A crop-spraying drone needs a lid over its hub, to keep spray, rain and sun off the electronics. Heights count from the plane of the arms' axes.

- The hub's floor is a plate from -26 to -23 mm. It has twelve sides, 30 degrees apart and starting at 0 degrees, at 140.7, 158.2, 165.2, 159.2, 165.2 and 158.2 mm from the centre, then the same again; corner radius 13.
- Six arms leave at 0, 60, 120 degrees and so on. Each wears a rubber block at the hub's edge, 52.6 mm wide, with a round top on the arm's axis and straight sides down to the floor.
- At the rear (270 degrees), two pairs of 8.5 mm leads leave at 28 mm each side of the middle, 15.7 below the arm plane, with a thin lead between them. Just inside the cover, a rubber block seals round all these leads. It is 88 mm wide, stands on the floor up to -2 mm, and its outer face is 159.6 mm from the centre.
- Six posts with M3 threads stand on a 138 mm radius at 30, 90 degrees and so on, tops at 31.9.
- Electronics near the centre reach 43 mm.
- It lifts off with arms and leads in place. Any water must drain.
- 300 a year.

At 300 a year a large injection mould doesn't pay, so the cover is vacuum formed over a single tool and then routed. ASA stands up to sun. A 3 mm sheet thins to about 2 mm over the tool, and 3 degrees of draft lets the part off.

The skirt follows the floor's twelve sides and ends at -25.5 mm, so it laps the plate's edge. The gap of about 0.7 mm lets water drain.

A flat terrace rests on the six posts, with a 3.4 mm hole over each. Inside it a faceted dome rises to 56 mm. Its underside is at 54, which leaves 11 mm above the electronics, and its slopes stiffen the thin roof.

The notches for arms and leads are open at the bottom, so these stay in place when the cover comes off. Those for the arms have a 26 mm radius, 0.3 less than the rubber blocks, which are squeezed shut. Those for the leads are larger than the leads; the rubber block behind them shuts them, as it reaches 6 mm past them at each side and 3.7 mm above.

CAD program (FreeCAD, mm):

```python
"""Cover."""

import math
import FreeCAD as App
import Part
from FreeCAD import Vector

ARMS = 6
CLEAR = {3: 3.4, 4: 4.5, 5: 5.5, 6: 6.6}
HUB_FACES = (143.5, 161, 168, 162, 168, 161) * 2  # the cover's twelve sides at its rim, 30 degrees apart
DECK_T = 1.9
PLATE_GAP = 46
FLOOR, CEILING = -PLATE_GAP / 2, PLATE_GAP / 2
DECK = CEILING + DECK_T
SPACER_RINGS = (71, 138)
LEAD_SQUEEZE = 0.6
PAIR_X = 28
LEAD_CLAMP = (94, 8, 7)
LEAD_Z = FLOOR + LEAD_CLAMP[2] + LEAD_SQUEEZE / 2
COVER_WALL, COVER_ROOF, COVER_DRAFT = 2, 2, 3  # as 3 mm sheet thins over the tool
COVER_RIM, COVER_POST_H, COVER_TOP = -25.5, 7, 56
COVER_TERRACE = DECK + COVER_POST_H + COVER_ROOF
COVER_CORNER, COVER_EDGE = 16, 8
DOME_INSETS = (36, 90)  # foot and crown of the dome
NOTCH_R = 26
PAIR_NOTCH_R, PUMP_NOTCH_R, PUMP_NOTCH_Z = 10, 7.5, -18


def cos(a):
    return math.cos(math.radians(a))


def sin(a):
    return math.sin(math.radians(a))


def tan(a):
    return math.tan(math.radians(a))


def polar(r, a):
    return r * cos(a), r * sin(a)


def circle_of(r, count, start=0):
    return [polar(r, start + 360 / count * k) for k in range(count)]


def turned_by(point, a):
    return point[0] * cos(a) - point[1] * sin(a), point[0] * sin(a) + point[1] * cos(a)


DOWN = Vector(0, 0, -1)


def hub_corners(inset):
    faces = [f - inset for f in HUB_FACES]
    return [turned_by((a, (b - a * cos(30)) / sin(30)), 30 * k) for k, (a, b) in enumerate(zip(faces, faces[1:] + faces[:1]))]


ARM_ANGLES = [360 / ARMS * k for k in range(ARMS)]
OUTER_SPACERS = circle_of(SPACER_RINGS[1], ARMS, 30)


def rounded_level(z, inset):
    """The hub's outline at height z; its corner arcs keep their centres at every inset."""
    arcs = [Part.makeCircle(COVER_CORNER - inset, Vector(x, y, z), Vector(0, 0, 1), 30 * k, 30 * (k + 1))
            for k, (x, y) in enumerate(hub_corners(COVER_CORNER))]
    edges = []
    for arc, following in zip(arcs, arcs[1:] + arcs[:1]):
        edges += [arc, Part.makeLine(arc.Vertexes[-1].Point, following.Vertexes[0].Point)]
    return Part.Wire(edges)


def sharp_level(z, inset):
    points = [Vector(x, y, z) for x, y in hub_corners(inset)]
    return Part.makePolygon(points + points[:1])


def cover_body(wall, roof, bottom):
    """The cover's outside, or with a wall the room under it."""
    terrace, top = COVER_TERRACE - roof, COVER_TOP - roof
    levels = [rounded_level(z, wall + (z - COVER_RIM) * tan(COVER_DRAFT)) for z in (bottom, terrace)]
    body = Part.makeLoft(levels, True, True)
    body = body.makeFillet(COVER_EDGE - wall, [e for e in body.Edges if e.CenterOfMass.z > terrace - 0.01])
    dome = Part.makeLoft([sharp_level(z, inset + wall / 5) for z, inset in zip((terrace, top), DOME_INSETS)], True, True)
    return body.fuse(dome)


def notch(heading, face, sideways, z, r):
    """An arch through one side of the cover, open at the rim."""
    x = face - 10
    left, right = Vector(x, sideways - r, z), Vector(x, sideways + r, z)
    drop = Vector(0, 0, -40)
    arch = Part.Arc(left, Vector(x, sideways, z + r), right).toShape()
    legs = Part.makePolygon([right, right + drop, left + drop, left])
    tool = Part.Face(Part.Wire([arch] + legs.Edges)).extrude(Vector(12, 0, 0))
    return tool.rotated(Vector(0, 0, 0), Vector(0, 0, 1), heading)


COVER_BORES = [Part.makeCylinder(CLEAR[3] / 2, 2 * COVER_WALL, Vector(x, y, COVER_TERRACE), DOWN) for x, y in OUTER_SPACERS]
COVER_NOTCHES = [(a, HUB_FACES[2 * k], 0, 0, NOTCH_R) for k, a in enumerate(ARM_ANGLES)]  # heading, face, sideways, height, radius
COVER_NOTCHES += [(270, HUB_FACES[9], *place) for place in ((PAIR_X, LEAD_Z, PAIR_NOTCH_R), (-PAIR_X, LEAD_Z, PAIR_NOTCH_R), (0, PUMP_NOTCH_Z, PUMP_NOTCH_R))]

part = cover_body(0, 0, COVER_RIM)
part = part.cut(cover_body(COVER_WALL, COVER_ROOF, COVER_RIM - 1))
for place in COVER_NOTCHES:
    part = part.cut(notch(*place))
for bore in COVER_BORES:
    part = part.cut(bore)

result = part
Part.show(result)
```
